At the top of the truck's sensor tower sits a small box with a navigation lidar on its lid and a signal lamp on each side. This part is the box's skin: front and both sides in one.

Use the floor plate's underside and front edge as datums. Floor and lid are each 8 thick, 184 wide and 206 deep, with front corners of 18 radius; the lid's top is at height 104. A flat cover closes the back and is screwed to floor and lid. Each lamp is a 22 mm panel fitting with a 76 mm dome. It sits 141 behind the front edge at height 57, and its nut goes on from inside.

Loads are small, a few kilograms of lidar, but the lid must not shift against the floor, or the lidar loses its aim. The tower stands in plain view. 300 a year, indoors.

One strip, bent twice, wraps front and sides without a seam in view. I take S235 strip, slit to 104 mm and 3 mm thick, and bend it to a U. The strip's width is already the height from the floor's underside to the lid's top, so no long edge is left to cut.

The U is 190 mm wide outside, which leaves exactly 184 for floor and lid, and its sides run 209 mm back, level with the plates' rear edges. The bends have an outer radius of 20 mm. That makes 17 inside, tighter than the plates' 18 mm corners, so these bear on the flats.

Welded to both plates, the three sides form a stiff box that holds the lidar's aim. The only holes are two of 22.3 mm for the lamps, on flat metal with room for the whole dome.

The part in CadQuery (millimetres):

```python
"""Head shell, placed as on the truck: the floor plate's underside lies at z = 2068 and its front edge at y = 49; y runs to the back, and x = 0 is the middle."""

import cadquery as cq

BUTTON_HOLE = 22.3
TOWER_TOP = 2068
HEAD_HALF = 95
HEAD_Y = (46, 255)
HEAD_T = 3
HEAD_R = 20
HEAD_TOP = 2172
DOME_AT = (190, 2125)


def block(half, front, rear, radius):
    """A block of the head's height, with its two upright front edges rounded."""
    return (
        cq.Workplane("XY", origin=(0, front, TOWER_TOP))
        .box(2 * half, rear - front, HEAD_TOP - TOWER_TOP, centered=(True, False, False))
        .edges("|Z and <Y")
        .fillet(radius)
    )


def channel(half, front, rear, thickness, radius):
    """A sheet that is folded to a U, open toward +y."""
    inside = block(half - thickness, front + thickness, rear, radius - thickness)
    return block(half, front, rear, radius).cut(inside)


button_holes = cq.Workplane("YZ").center(*DOME_AT).circle(BUTTON_HOLE / 2).extrude(2 * HEAD_HALF, both=True)
head = channel(HEAD_HALF, *HEAD_Y, HEAD_T, HEAD_R).cut(button_holes)

result = head
```
